A camera plate hangs in a dovetail clamp under a robot's tool face. You design the moving jaw. It must grip a 2 kg camera firmly, and let the plate slide without dropping it after half a turn of the lock screw.

Depth z is from the tool face, x from the clamp's centre. The fixed body ends in a flat face at x = 17.8. From it stand two Ø3 guide pins, 14 long, at y = ±17 and z = 4. An M4 thread for the lock screw lies between them at the same depth; the screw is 30 long, with a Ø7 head 4 high. A Ø5.6 spring round it opens the jaw and needs 7 mm when tight.

The plate's 45° flank runs from x = 19, z = 8.3 to x = 15, z = 12.3. Its block passes over the jaw at z = 12.3. The guide pins must not be bent by tightening. 400 a year.

The trouble here is leverage: the screw pulls at z = 4 but the flank pushes back near z = 10, so the jaw wants to tip. I give it a heel close to the tool face, only 0.4 mm from the body where the rest stands 1 mm off. The jaw rocks onto the heel, and the pins, in Ø3.4 holes, only guide.

The section is constant, so it is milled from flat 6061 bar, 50 mm wide, and anodised. Its lip reaches in to x = 15.8, which overlaps the plate by 3.2 mm. Half a turn of M4 opens 0.35 mm, so the plate still hangs.

The jaw lies between z = 0.3 and 12, clear of the tool face and of the plate's block. A pocket 6 mm deep plus the 1 mm gap gives the spring its 7 mm. The screw's head sits in a notch 5 mm deep and 8 mm wide, so it doesn't stand out, and the outer corners are chamfered 1 mm.

CAD program (CadQuery, mm):

```python
"""Clamp jaw. Slides on two pins; the lock screw draws it onto the plate against a spring. Half a turn back lets the plate slide, while it still hangs in the dovetail."""

import cadquery as cq

CLEARANCE = {2: 2.4, 2.5: 2.9, 3: 3.4, 4: 4.5, 5: 5.5, 6: 6.6}
CLAMP_T = 12
SLOT_FLOOR = 7.5
DOVETAIL_W = 38
DOVETAIL_LAND = 0.8
JAW_GAP, JAW_END, JAW_W, JAW_TOP, JAW_CHAMFER = 1, 39, 50, 0.3, 1
HEEL_GAP = 0.4
HEEL_END = 1.8
GUIDE_DEPTH = 14.5
SPRING_POCKET_D = 6
GUIDE_SPAN = 34
LOCK_LEVEL = 4
SPRING_ROOM = 7
LOCK_SEAT = 34
LOCK_NOTCH_W = 8

FLANK = DOVETAIL_W / 2 + DOVETAIL_LAND  # where a jaw's flank meets the slot's floor
LIP = FLANK - (CLAMP_T - SLOT_FLOOR - 0.5)  # its tip
JAW_FACE = FLANK - 1
BODY_END = JAW_FACE - JAW_GAP
HEEL = BODY_END + HEEL_GAP


def guide_hole(side):
    """A blind hole for a guide pin; it ends in the drill's point."""
    d = CLEARANCE[3]
    return (
        cq.Workplane("XY", origin=(JAW_FACE, side * GUIDE_SPAN / 2, LOCK_LEVEL))
        .polyline([(-0.5, 0), (-0.5, d / 2), (GUIDE_DEPTH, d / 2), (GUIDE_DEPTH + 0.3 * d, 0)])
        .close()
        .revolve(360, (0, 0), (1, 0))
    )


jaw = (
    cq.Workplane("XZ")
    .polyline([
        (HEEL, JAW_TOP), (JAW_END, JAW_TOP), (JAW_END, CLAMP_T), (LIP, CLAMP_T), (LIP, CLAMP_T - 0.5), (FLANK, SLOT_FLOOR),
        (JAW_FACE, SLOT_FLOOR), (JAW_FACE, HEEL_END), (HEEL, HEEL_END),
    ])
    .close()
    .extrude(JAW_W / 2, both=True)
    .edges("|Z").edges(">X")
    .chamfer(JAW_CHAMFER)
)

lock_hole = (
    cq.Workplane("YZ", origin=(JAW_FACE, 0, LOCK_LEVEL))
    .circle(CLEARANCE[4] / 2)
    .extrude(LOCK_SEAT - JAW_FACE + 0.3)
)
spring_pocket = (
    cq.Workplane("YZ", origin=(BODY_END, 0, LOCK_LEVEL))
    .circle(SPRING_POCKET_D / 2)
    .extrude(SPRING_ROOM)
)
lock_notch = (
    cq.Workplane("YZ", origin=(LOCK_SEAT, 0, 0))
    .slot2D(2 * LOCK_LEVEL + LOCK_NOTCH_W, LOCK_NOTCH_W, 90)  # for the lock screw's head
    .extrude(JAW_END - LOCK_SEAT)
)

result = (
    jaw.cut(lock_hole)
    .cut(guide_hole(1))
    .cut(guide_hole(-1))
    .cut(spring_pocket)
    .cut(lock_notch)
)
```
